Every joint of our robot gets a port for zeroing: six per robot, 2,400 a year, all alike.

A fitter sets a hand probe on the port. Its sprung pin, made to slide in a 4 mm bore, must run straight through into a hole in the next link. Your part guides the pin and is fixed in the wall.

Distances are from the face that the part is screwed into. At one joint that is the wall's inner face, and the pin enters from the threaded end. The walls are cast aluminium, at least 21 mm thick, except at one joint, where there is a 10 mm steel plate with a 9 mm clearance hole, 4 mm deep, behind it. The tightest recess round the port is 20 mm across. The pin's way through the rest of the wall is already drilled.

The port stays open to weld dust and damp for years, and the bore must not rust or be painted shut. Hand loads only.

The bore does the work, so the material follows from it: 303 stainless, passivated, needs no coating that could narrow the 4 mm hole, and it turns well at 2,400 a year.

An M8 stud, 11 mm long, fills the 10 mm plate and ends in the clearance hole behind it. The same length suits the thicker cast walls. A relief under the head lets the shoulder sit flat, which squares the bore to the wall. The shoulder is 18 mm across and leaves 1 mm all round in the tightest recess.

Above it a neck 13 mm across brings the port to 13 mm high. A key fits a 4 mm hexagon socket in its top, so no spanner has to enter the recess. Below the socket 20 mm of plain bore remains to guide the pin.

CAD program (FreeCAD, mm):

```python
"""Gauge cartridge."""

import math
import FreeCAD as App
import Part
from FreeCAD import Vector

LEAD_IN = 0.5


def polar(radius, angle):
    return radius * math.cos(math.radians(angle)), radius * math.sin(math.radians(angle))


def bolt_circle(diameter, count, start=0):
    return [polar(diameter / 2, start + 360 * k / count) for k in range(count)]


C = LEAD_IN
GAUGE_STUD = 11
GAUGE_CARTRIDGE = [(2, -GAUGE_STUD), (4, -GAUGE_STUD, 0.8), (4, -2.5), (3.1, -2.5), (3.1, 0), (9, 0, C), (9, 6, 1), (6.5, 6), (6.5, 13, 1), (2, 13)]
SOCKET_KEY = 4


def outline(points):
    """A polygon; a third number at a point is the chamfer of that corner."""
    corners = []
    for k, (x, z, *size) in enumerate(points):
        corner = Vector(x, 0, z)
        if size:
            for near in (points[k - 1], points[(k + 1) % len(points)]):
                way = (Vector(near[0], 0, near[1]) - corner).normalize()
                corners.append(corner + way * size[0])
        else:
            corners.append(corner)
    return Part.Face(Part.makePolygon(corners + corners[:1]))


def hexagon(across_flats, z):
    corners = [Vector(x, y, z) for x, y in bolt_circle(across_flats / math.cos(math.pi / 6), 6)]
    return Part.Face(Part.makePolygon(corners + corners[:1]))


def spin(section):
    """Revolves a section of radii and heights about z."""
    return outline(section).revolve(Vector(0, 0, 0), Vector(0, 0, 1), 360)


section = GAUGE_CARTRIDGE

top = section[-1][1]
piece = spin(section)
socket = hexagon(SOCKET_KEY, top - SOCKET_KEY).extrude(Vector(0, 0, SOCKET_KEY))

result = piece.cut(socket).removeSplitter()
Part.show(result)
```
